Please design the turning handle for the crank that raises a drill press's table. The user winds it with oily fingers, and it must spin freely on its pin while the crank goes round at 70 mm radius.

The pin is a steel shoulder screw of settled size. From the crank's flat eye, 19 mm across, a 9 mm journal runs out for 64 mm. It ends in a head 11.5 mm in diameter and 3 mm thick. The grip is slipped on before the pin is screwed in, and the head keeps it there. The head must not stand out where it could catch the palm.

Hand force is small, an estimated 15 N with a loaded table, still to be tested. The machine stands indoors among chips, dust and splashed oil. One per machine makes 10,000 a year.

At 15 N the grip hardly needs strength; it needs to run freely, feel smooth and cost little. Polypropylene stands oil and turns on steel without grease, and 10,000 a year pay for a mould.

The grip is a plain cylinder, 15 mm across and 67 mm long. It is moulded lying in the parting, so the outside needs no taper along its length. A core is drawn from each end, and the bore therefore widens both ways from the middle at 0.5° a side. It is 9.25 mm at its narrowest, 0.25 mm over the journal, and about 9.8 mm towards the ends. The wall stays between 2.6 and 2.9 mm along the journal.

A recess in the outer end, 12 mm wide and 3.5 mm deep, takes in the pin's head, so it never stands out beyond the grip. From crank to recess floor the grip measures 63.5 mm. On the 64 mm journal that leaves 0.5 mm of end play. The outer rim is rounded to 1 mm.

The part in OpenSCAD (millimetres):

```openscad
// Crank grip.

$fn = 96;

GRIP_D = 15;
GRIP_L = 67;
GRIP_R = 1;
GRIP_BORE = 9.25;
GRIP_RECESS = [12, 3.5];  // diameter, depth
GRIP_DRAFT = 0.5;

// The bore is narrowest at mid-length and opens towards both ends.
function bore_r(z) = GRIP_BORE / 2 + abs(z - GRIP_L / 2) * tan(GRIP_DRAFT);

module grip() {
    recess_z = GRIP_L - GRIP_RECESS[1];
    recess_floor_r = GRIP_RECESS[0] / 2 - GRIP_RECESS[1] * tan(2 * GRIP_DRAFT);

    rotate_extrude()
        polygon(concat(
            [[bore_r(0), 0], [GRIP_D / 2, 0]],
            // rounded top edge
            [for (a = [0 : 5 : 90])
                [GRIP_D / 2 - GRIP_R + GRIP_R * cos(a),
                 GRIP_L - GRIP_R + GRIP_R * sin(a)]],
            // recess in the top
            [[GRIP_RECESS[0] / 2, GRIP_L],
             [recess_floor_r, recess_z],
             [bore_r(recess_z), recess_z]],
            [[GRIP_BORE / 2, GRIP_L / 2]]
        ));
}

grip();
```
